- Leads the suction hose sideways off the inlet port of a waste bottle's lid.
- Port: an upright polycarbonate cone, 12 mm across at its top (the datum) and 1 mm wider for every 13 mm down, over 18 mm. Its bore is 7 mm at the top.
- Within 10 mm of the port's axis, the lid's dome stays at least 10 mm below the datum. Its highest part elsewhere is 8 mm below. The lid's grip and vacuum port rise above the datum, at least 35 mm from the axis.
- Hose: silicone, 7 mm bore and 12 mm outside, pushed on by hand.
- The user pulls the part off for cleaning, and turns it to suit the hose.
- Watery waste flows through it, at up to 0.093 MPa below room pressure.
- Rinsed, and steamed at 121 °C for 20 minutes.
- 1,500 a year, one per product.

A plain taper lets the elbow turn, seal and come off without a thread or a ring. Its socket has the port's 1:13 taper, a half angle of 2.2°, so friction holds it. Vacuum helps with 0.093 x 113 mm² = 10.5 N.

- **Socket:** it touches when 8 - 0.1 x 13 = 6.7 mm of the cone is inside, and wedges as it is pushed further. At 8 mm it is 0.1 mm tight. At least 2 mm is then still left above the dome, which takes up 2 / 13 = 0.15 mm of difference in diameter.
- **Stress:** the elbow goes outside the cone, so it squeezes the polycarbonate and can't split it. Its own wall is over 2 mm thick.
- **Arm:** its axis is 6 mm above the port's top with 8 mm of the cone inside, and still 14 - 10 = 4 mm if the socket goes 2 mm further, so the 12 mm hose passes clear over the dome.
- **Barb:** three teeth over 18 mm, 8.8 mm at the crests. They stretch the 7 mm hose by a quarter. The bore is 4.3 mm, opening to 4.9 at the tip.

Polypropylene stands steam and watery waste. The mould parts through both axes, and a slide forms each bore.

CAD program (OpenSCAD, mm):

```openscad
// Lid elbow. z = 0 is the socket's mouth, and the port's top is drawn at z = ELBOW_SOCKET. The arm points along x.

$fn = 96;
eps = 0.01;

LIQUID_D = 12;
ELBOW_D = 17;
ELBOW_H = 20;
ELBOW_SOCKET = 8;
ELBOW_AXIS = 14;
ELBOW_ARM = 14;
ELBOW_TAPER = 1 / 13;
ELBOW_ROUND = 2;
BARB_D = 8.4;
BARB_BORE = 4.5;
BARB_L = 18;

function elbow_bore(z) = LIQUID_D - 0.1 + ELBOW_TAPER * (ELBOW_SOCKET - z);

// Three teeth, from the root at z to the tip.
function barb(z, crest = BARB_D, length = BARB_L) = concat(
    [[crest - 1.4, z]],
    [for (k = [0:2], t = [[crest, 0.3], [crest - 1.4, 1]])
        [t[0], z + length * (k + t[1]) / 3]]
);

// The rounded shoulder between the wall and the sloping top, as (diameter, z).
function shoulder(d, z, r, slope, steps = 24) = [
    for (i = [0:steps])
        let (a = slope * i / steps)
        [d - 2 * r + 2 * r * cos(a), z - r * tan(slope / 2) + r * sin(a)]
];

// A solid outline of (diameter, z), revolved about z.
module spindle(points) {
    rotate_extrude()
        polygon(concat(
            [[0, points[0][1]]],
            [for (p = points) [p[0] / 2, p[1]]],
            [[0, points[len(points) - 1][1]]]
        ));
}

module along_x() {
    translate([0, 0, ELBOW_AXIS]) rotate([90, 0, 90]) children();
}

difference() {
    union() {
        spindle(concat(
            [[ELBOW_D, 0]],
            shoulder(ELBOW_D, ELBOW_H - 0.6, ELBOW_ROUND, atan2((ELBOW_D - 1) / 2, 0.6)),
            [[1, ELBOW_H]]
        ));
        along_x()
            spindle(concat([[10, 0], [10, ELBOW_ARM - 1]], barb(ELBOW_ARM, BARB_D + 0.4)));
    }
    along_x()
        cylinder(h = ELBOW_ARM + BARB_L + eps, d1 = BARB_BORE - 0.2, d2 = BARB_BORE + 0.4);
    spindle([for (z = [-eps, ELBOW_H - 2.5]) [elbow_bore(z), z]]);
}
```
